Design the elastic toothed sleeve of a hollow-shaft strain wave gear, 6,000 a year, which is held at one end while an oval bearing inside the other bends it 4,000 times a minute. From the face by which it is held: a cover and a bearing ring clamp it between 54 and 70 mm diameter, with eight M3 screws on a 64 mm circle and four more at right angles midway between them; the oval bearing, 34 mm outside when round and 6 mm wide, is centred at 20.2 mm and lifts the wall by 0.35 mm; round it lies a 102-tooth ring of 35.8 mm pitch diameter, which must move on two teeth per turn. The sleeve goes in through a 36.8 mm bore, carries 18 N m at each start and 35 N m at worst, and can't be shot peened or hobbed.

Endless bending asks for thin walls and hard, tough steel. Bar of 42CrMo4 bought at 36 HRC needs no quench, which would warp a wall like this. The sleeve is turned and its 100 teeth are cut in straight strokes while the barrel is still thick; only then is it bored thin.

The barrel is 0.2 mm thick, with a 0.16 mm neck before the bend. At 35 N m the neck's shear is 35,000 / (2π × 17.08² × 0.16) = 119 MPa. The diaphragm thins to 0.16 mm midway, so it gives as the barrel tilts, and thickens toward the 2.4 mm flange.

Tooth gaps have fully rounded roots, because nothing else relieves the stress there. The spread barrel opens as a cone, so the teeth sink by 0.05 mm toward both ends. The tips are 35.8 mm across and pass the 36.8 mm bore. A small flare at the mouth helps the oval bearing in.

CAD program (CadQuery, mm):

```python
"""Flexspline. Round, as it is made; the wave generator springs it oval, by 0.35 mm at the ball row. Origin: the middle of the flange's lower face."""

from math import cos, radians, sin
import cadquery as cq

EDGE = 0.5
LEAD_IN = 0.3
ENTRY_L, ENTRY_FLARE = 0.5, 0.12  # a slim lead-in where the wall has no room for 45 degrees
PILOT_PLAY = 0.02
BOLT_HOLE_D = 3.5
COVER_SCREWS = 4
FIXED_PCD, FIXED_BOLTS = 64, 8
FIRST_FIXED_BOLT = 180 / FIXED_BOLTS
FIXED_CLOCK = 52.5
PRESSURE_ANGLE = 9
FLEX_TEETH = 100
FLEX_PITCH_D, FLEX_TIP_D, FLEX_GAP_W = 35.1, 35.8, 0.64  # wide, fully rounded gaps hold the rim's bending under 280 MPa
FLEX_FOOT, FLEX_HEAD = (0.3, 45), [(0.8, 19), (0.25, 40)]  # radius and sweep of each arc, from the pitch circle on
CROWN = 0.05  # the barrel opens as a cone, so the teeth sink by this from the ball row to mouth and heel
FIRST_FLEX_GAP = 180 / FLEX_TEETH - FIXED_CLOCK
FLEX_H, FLEX_BORE = 23.4, 34
FLANGE_T, FLANGE_BORE, FLANGE_FILLET = 2.4, 54, 0.8
DIAPHRAGM_Z = 2.1
DIAPHRAGM_T, DIAPHRAGM_INNER_T = 0.16, 0.25  # supple enough to hold the bend under 260 MPa
BEND_R = 1.4
BARREL_T = 0.2
NECK_T, NECK_L = 0.8 * BARREL_T, 2
TOOTH_L, TOOTH_RUN_OUT = 7, 2
RING_D = 70
WAVE_W = 6
WAVE_SUNK = 0.2
BALL_ROW_H = FLEX_H - WAVE_SUNK - WAVE_W / 2  # above the flexspline's lower face


def chamfered(corners):
    """(radius, z) points of a turned contour from its corners: (diameter, z) or (diameter, z, chamfer)."""
    spots = [cq.Vector(corner[0] / 2, corner[1]) for corner in corners]
    points = []
    for k, (spot, corner) in enumerate(zip(spots, corners)):
        sides = (spots[k - 1], spots[(k + 1) % len(spots)])
        points += [spot + (side - spot).normalized() * corner[2] for side in sides] if corner[2:] else [spot]
    return [(point.x, point.y) for point in points]


def arc_points(spot, heading, radius, sweep):
    """Middle and end of an arc that leaves the spot at the heading and turns left by the sweep, in degrees."""
    start = radians(heading)
    turns = [radians(heading + sweep / 2), radians(heading + sweep)]
    return [(spot[0] + radius * (sin(turn) - sin(start)), spot[1] + radius * (cos(start) - cos(turn))) for turn in turns]


def gap_section(z, sunk=0):
    """The tangent arcs round a tooth gap that lies about x and opens outward, closed by a line."""
    spot, heading = (FLEX_PITCH_D / 2, FLEX_GAP_W / 2), PRESSURE_ANGLE
    foot = arc_points(spot, heading + 180, *FLEX_FOOT)
    flank = [spot]
    for radius, angle in FLEX_HEAD:
        flank += arc_points(flank[-1], heading, radius, angle)
        heading += angle
    flank = flank[::-1] + foot  # from the tip down to the foot
    mirrored = [(x, -y) for x, y in reversed(flank)]

    outline = cq.Workplane("XY", origin=(-sunk, 0, z)).moveTo(*flank[0])
    for middle, end in zip(flank[1::2], flank[2::2]):
        outline = outline.threePointArc(middle, end)
    outline = outline.tangentArcPoint(mirrored[0], relative=False)
    for middle, end in zip(mirrored[1::2], mirrored[2::2]):
        outline = outline.threePointArc(middle, end)
    return outline.close().val()


def crowning():
    """(z, how far the flexspline's teeth are sunk) at run-out, heel, ball row and mouth."""
    return [(FLEX_H - TOOTH_L - TOOTH_RUN_OUT, CROWN), (FLEX_H - TOOTH_L, CROWN), (BALL_ROW_H, 0), (FLEX_H, CROWN)]


def flexspline_wall():
    """The hat's wall in (radius, z): inside from flange to mouth, then outside from mouth to flange."""
    bore, rim, flange = FLEX_BORE / 2, RING_D - PILOT_PLAY, FLANGE_BORE / 2
    bend, neck_z, band_z = bore + BEND_R, DIAPHRAGM_Z + BEND_R, FLEX_H - TOOTH_L
    return (
        cq.Workplane("XZ")
        .polyline(chamfered([(rim - 2 * LEAD_IN, 0), (FLANGE_BORE, 0, LEAD_IN), (FLANGE_BORE, DIAPHRAGM_Z - FLANGE_FILLET)]))
        .tangentArcPoint((flange - FLANGE_FILLET, DIAPHRAGM_Z), relative=False)
        .lineTo(bend, DIAPHRAGM_Z)
        .tangentArcPoint((bore, neck_z), relative=False)
        .lineTo(bore, FLEX_H - ENTRY_L)
        .lineTo(bore + ENTRY_FLARE, FLEX_H)
        .polyline(chamfered([
            (FLEX_BORE + 2 * ENTRY_FLARE, FLEX_H), (FLEX_TIP_D - 2 * CROWN, FLEX_H, EDGE), (FLEX_TIP_D, BALL_ROW_H),
            (FLEX_TIP_D - 2 * CROWN, band_z), (FLEX_BORE + 2 * BARREL_T, band_z - TOOTH_RUN_OUT),
            (FLEX_BORE + 2 * BARREL_T, neck_z + NECK_L), (FLEX_BORE + 2 * NECK_T, neck_z + NECK_L / 2),
            (FLEX_BORE + 2 * NECK_T, neck_z + DIAPHRAGM_INNER_T - NECK_T)]))
        .tangentArcPoint((bend, DIAPHRAGM_Z + DIAPHRAGM_INNER_T), relative=False)
        .threePointArc(((bend + flange - FLANGE_FILLET) / 2, DIAPHRAGM_Z + DIAPHRAGM_T), (flange, FLANGE_T))
        .polyline(chamfered([(FLANGE_BORE, FLANGE_T), (rim, FLANGE_T, LEAD_IN), (rim, LEAD_IN), (rim - 2 * LEAD_IN, 0)]))
        .close()
    )


gap = cq.Solid.makeLoft([gap_section(z, sunk) for z, sunk in crowning()], True)
gaps = (
    cq.Workplane("XY")
    .polarArray(0, FIRST_FLEX_GAP, 360, FLEX_TEETH)
    .eachpoint(lambda loc: gap.moved(loc))
)

flexspline = (
    flexspline_wall()
    .revolve(360, (0, 0, 0), (0, 1, 0))
    .copyWorkplane(cq.Workplane("XY", origin=(0, 0, FLANGE_T)))
    .polarArray(FIXED_PCD / 2, FIRST_FIXED_BOLT, 360, FIXED_BOLTS)
    .hole(BOLT_HOLE_D)
    .polarArray(FIXED_PCD / 2, 0, 360, COVER_SCREWS)
    .hole(BOLT_HOLE_D)
    .cut(gaps)
)

result = flexspline
```
